An Oldham coupling drives the encoder of a servo motor. You design its hub, which sits on the motor shaft and, turned round, on the encoder shaft: 24,000 a year.

Datum is the shaft's shoulder, z = 0. From it a stub 7.98 mm in diameter stands out 5 mm, with a flat 3.4 mm from the axis. The encoder shaft has the same stub, but its shoulder is only 9.98 mm in diameter, with a 0.5 mm chamfer. The slider's disc runs with its near face 8.2 mm from the shoulder. Two tongues in line reach 4.5 mm from that face toward the hub, between 4.5 and 9.5 mm from the axis. They are 4 mm wide, with sprung lips that stand 0.05 mm further out.

The shafts may lie 0.2 mm out of line, so the tongues slide at up to 3000 rpm. Torque is about 0.03 N m, and any lash shows up as position error. Room is 30 mm in diameter.

Lash decides this part. The slot is 4 mm wide, and its flanks are ground, each placed within 0.005 mm, so that the slider's lips always work at the same squeeze. Everything else can stay as pressed, which makes sintered steel a good choice for a small part with a slot and a flatted bore.

The hub is 20 mm in diameter, enough to support the tongues over their full length. It is 7.7 mm long, which leaves 0.5 mm to the slider's disc. The slot is 4.5 mm deep, so the tongue tips also have 0.5 mm to its floor, and 3.2 mm of solid hub remains behind. On the encoder shaft the shoulder's flat face ends at 8.98 mm, inside the bore's 9.4 mm mouth, so the hub slides on until the chamfers meet, 0.21 mm further. Both gaps are then 0.71 mm, and the tongues still reach 3.79 mm into the slot, which does no harm.

The bore runs right through. The stub's end stands 1.8 mm into the slot, and 2.01 mm on the encoder shaft, but the tongues begin outside it. The flat in the bore lies 3.42 mm from the axis and sets the angle. Retaining compound fills the play, so no set screw is needed. Chamfers lead in the stub and the tongues.

The model, in CadQuery:

```python
"""Coupling hub. The shaft's shoulder is at z = 0, and the stub and the hub stand out from it toward -z."""

import math

import cadquery as cq

LEAD_IN, LAND = 0.5, 0.2  # a sintered chamfer ends in a land
PLAY = 0.02  # between the bore's flat and the stub's
STUB_D = 8
STUB_FLAT = 3.4
COUPLING_D = 20
COUPLING_L = 7.7
TONGUE_W = 4
TONGUE_H = 4.5


def coupling_bore():
    flat = STUB_FLAT + PLAY
    half = math.sqrt((STUB_D / 2) ** 2 - flat**2)
    return (
        cq.Workplane("XY")
        .moveTo(-half, flat)
        .threePointArc((0, -STUB_D / 2), (half, flat))
        .close()
        .extrude(COUPLING_L, both=True)
    )


stock = 0.0

w, floor = TONGUE_W / 2 - stock, TONGUE_H - COUPLING_L
slot = [(w, floor), (w, LEAD_IN - COUPLING_L), (w + LEAD_IN, -COUPLING_L)]

lead_in = (
    cq.Workplane("XZ")
    .polyline([(0, 0), (STUB_D / 2 + LAND + LEAD_IN, 0), (STUB_D / 2 + LAND, -LEAD_IN), (0, -LEAD_IN)])
    .close()
    .revolve(360, (0, 0, 0), (0, 1, 0))
)
tongue_slot = (
    cq.Workplane("YZ")
    .polyline([*slot, *[(-y, z) for y, z in slot[::-1]]])
    .close()
    .extrude(COUPLING_D, both=True)
)

hub = (
    cq.Workplane("XY")
    .circle(COUPLING_D / 2)
    .extrude(-COUPLING_L)
    .cut(coupling_bore())
    .cut(lead_in)
    .cut(tongue_slot)
)

result = hub
```
